Each front caster of a 12.7 kg garden robot swivels on an upright steel stem. Two of these bearings guide each stem.

- Stem: 10 mm stainless rod; it swivels endlessly but slowly.
- Seat: a round hole of 14 mm, 7 mm deep, in a glass-filled polypropylene arm. One seat opens at the top of the arm and one at the bottom, with 40 mm between their outer faces.
- A steel washer, 10.5 × 20, turns against the outer end.
- A knock on the wheel presses the lower bearing sideways with 412 N. Along the stem it may carry the mower's whole weight, 125 N.
- Rain, grit and grass juice, with no greasing.
- 60,000 a year.

Without grease, and with grit about, a steel stem would wear straight into the plastic arm. Phosphor bronze runs on stainless steel and does not rust. At this number I turn the bushes from bar.

The bore is 10.2, which leaves the stem 0.2 of play for dirt and small errors of line. It is 8 mm long, so the worst knock gives 412 / (10 × 8) = 5 MPa.

The body is drawn smooth, at 14.4 for the 14 mm seat, which is the knurl's size over its crests. It is knurled and pressed in hot, so that the plastic flows into the knurl and stops the bush turning. A moulded hole of this size can come out 0.1 too wide. A body of 14.08 would bite only 0.04 a side in a true hole and sit loose in the widest; at 14.4 the crests bite 0.2 a side, and still 0.15 in the widest hole. At 6.5 long it ends half a millimetre short of the seat's floor, and the flange always seats first.

The flange is 18 across and 1.5 thick. The washer rubs on it instead of on the arm, at 125 / 168 = 0.7 MPa.

The model, in build123d:

```python
"""Caster bush."""

import math
from build123d import *

SEAT = 7  # the depth of a moulded press seat
BUSH_L, BUSH_FLANGE_T, BUSH_SLOT = SEAT, 1.5, 1.6
CASTER_BUSH, GUIDE_BUSH = (10.2, 14, 18), (8.2, 12, 15)  # bore, body and flange


def mitre(before, after, along, wall):
    """How far a corner moves when the faces before and after it move inward by wall."""
    m, n = (along.cross(way).normalized() for way in (before, after))
    return (m + n) * (wall / (1 + m.dot(n)))


def outline(points, grow=0.0):
    """A closed outline in plan through corners x, y or x, y, radius, taken anticlockwise and moved outward by grow."""
    edges, ends, count = [], [], len(points)
    for k, point in enumerate(points):
        p, a, b = (Vector(*points[j % count][:2]) for j in (k, k - 1, k + 1))
        into, out = (p - a).normalized(), (b - p).normalized()
        turn = math.atan2(into.cross(out).Z, into.dot(out))
        p += mitre(into, out, Vector(0, 0, -1), grow)
        radius = max(point[2] + math.copysign(1, turn) * grow, 0.4) if len(point) > 2 else 0
        back = radius * math.tan(abs(turn) / 2)
        ends.append((p - into * back, p + (out - into).normalized() * (radius / math.cos(turn / 2) - radius), p + out * back, radius))
    for (a, m, b, radius), then in zip(ends, ends[1:] + ends[:1]):
        edges += ([Edge.make_three_point_arc(a, m, b)] if radius else []) + [Edge.make_line(b, then[0])]
    return Wire(edges)


def oblong(x0, x1, y0, y1, radius=0):
    return [(x, y, radius) if radius else (x, y) for x, y in ((x1, y0), (x1, y1), (x0, y1), (x0, y0))]


def slab(points, z0, z1, draft=1.0, grow=0.0):
    """The outline at z0, drawn to z1; it narrows by draft on the way."""
    lean = abs(z1 - z0) * math.tan(math.radians(draft))
    return Solid.make_loft([Pos(0, 0, z0) * outline(points, grow), Pos(0, 0, z1) * outline(points, grow - lean)], ruled=True)


def turned(profile):
    """A solid of revolution about z from corners r, z or r, z, radius."""
    return Solid.revolve(Plane.XZ * Face(outline(profile)), 360, Axis.Z)


def bush_slot():
    """The slot of another bush of this family; the caster bush has none."""
    r = GUIDE_BUSH[0] / 2
    return oblong(-r, r, -r - BUSH_SLOT / 2, r + BUSH_SLOT / 2, r - 0.1)


size = CASTER_BUSH
slotted = False

# r is taken over the knurl's crests, which bite 0.2 a side into the seat
bore, r, flange, end = size[0] / 2, size[1] / 2 + 0.2, size[2] / 2, 0.5 - BUSH_L
with BuildPart() as part:
    add(turned([(bore + 0.3, end), (r - 0.6, end), (r, end + 0.6), (r, 0), (flange, 0), (flange, BUSH_FLANGE_T), (bore, BUSH_FLANGE_T), (bore, end + 0.3)]))
    if slotted:
        add(slab(bush_slot(), end, BUSH_FLANGE_T, 0), mode=Mode.SUBTRACT)

result = part.part
```
